The drive wheel of a small crawler sits on a shaft whose outer end needs support from the track's side plate. Design the piece that holds the bearing there.

Datum: the shaft's axis and the plate's inner face.
- Bearing: sealed, 12 × 28 × 8 mm. Its outboard face lies level with the plate's inner face.
- The shaft has a 16 mm shoulder behind the bearing, which must turn freely.
- The plate is 6 mm thick, with a 24 mm hole on the axis and two 4.5 mm holes 19.5 mm fore and aft of it. M4 × 16 screws come in from outside.
- Free room: 17 mm inboard of the plate, within a 100 mm circle.
- Radial load up to 300 N; the shaft is located endways elsewhere.
- Outdoors, washed with water.
- Number needed: 300 a year.

The side plate can close the bearing's seat, so the holder needs only one floor. It is a ring 52 mm in diameter and 11 mm thick: an 8 mm deep seat that opens towards the plate, and 3 mm of floor behind it. Once it is screwed on, the outer ring cannot leave on either side.

The floor has a 23 mm hole. That supports the outer ring near its edge and stays well clear of the 16 mm shoulder.

I turn it from 6061 bar, which stands the wet. The seat is 27.98 mm, a light press, so the ring does not creep in the aluminium.

Both M4 threads run right through. The screws lose 6 mm in the plate and have 10 mm left to grip. Between thread and seat 3.5 mm of metal remain, and 4.5 mm to the outside, ample for 300 N.

The model, in FreeCAD:

```python
"""Bearing holder. z runs outboard along the shaft's axis from the holder's inboard face; the plate's inner face lies at z = 11."""

import FreeCAD as App
import Part
from FreeCAD import Vector

B6001 = (12, 28, 8)
TIGHT = 0.02
HOLDER_D, HOLDER_T, HOLDER_BORE, HOLDER_SCREW = 52, 11, 23, 19.5


def turned(*corners):
    """Half section of a round piece through corners (diameter, z) or (diameter, z, chamfer)."""
    points = [Vector(c[0] / 2, 0, c[1]) for c in corners]
    outline = []
    for i, c in enumerate(corners):
        p = points[i]
        if len(c) > 2:
            for q in (points[i - 1], points[(i + 1) % len(points)]):
                outline.append(p + (q - p).normalize() * c[2])
        else:
            outline.append(p)
    return Part.Face(Part.makePolygon(outline + outline[:1]))


seat, deep = B6001[1] - TIGHT, B6001[2]
floor = HOLDER_T - deep
half = turned((HOLDER_BORE, 0, 0.3), (HOLDER_D, 0, 1), (HOLDER_D, HOLDER_T, 0.5), (seat, HOLDER_T, 0.5), (seat, floor), (HOLDER_BORE, floor))
holder = half.revolve(Vector(0, 0, 0), Vector(0, 0, 1), 360)
for x in (-HOLDER_SCREW, HOLDER_SCREW):
    holder = holder.cut(Part.makeCylinder(4 / 2, HOLDER_T + 2, Vector(x, 0, -1)))  # M4

result = holder
Part.show(result)
```
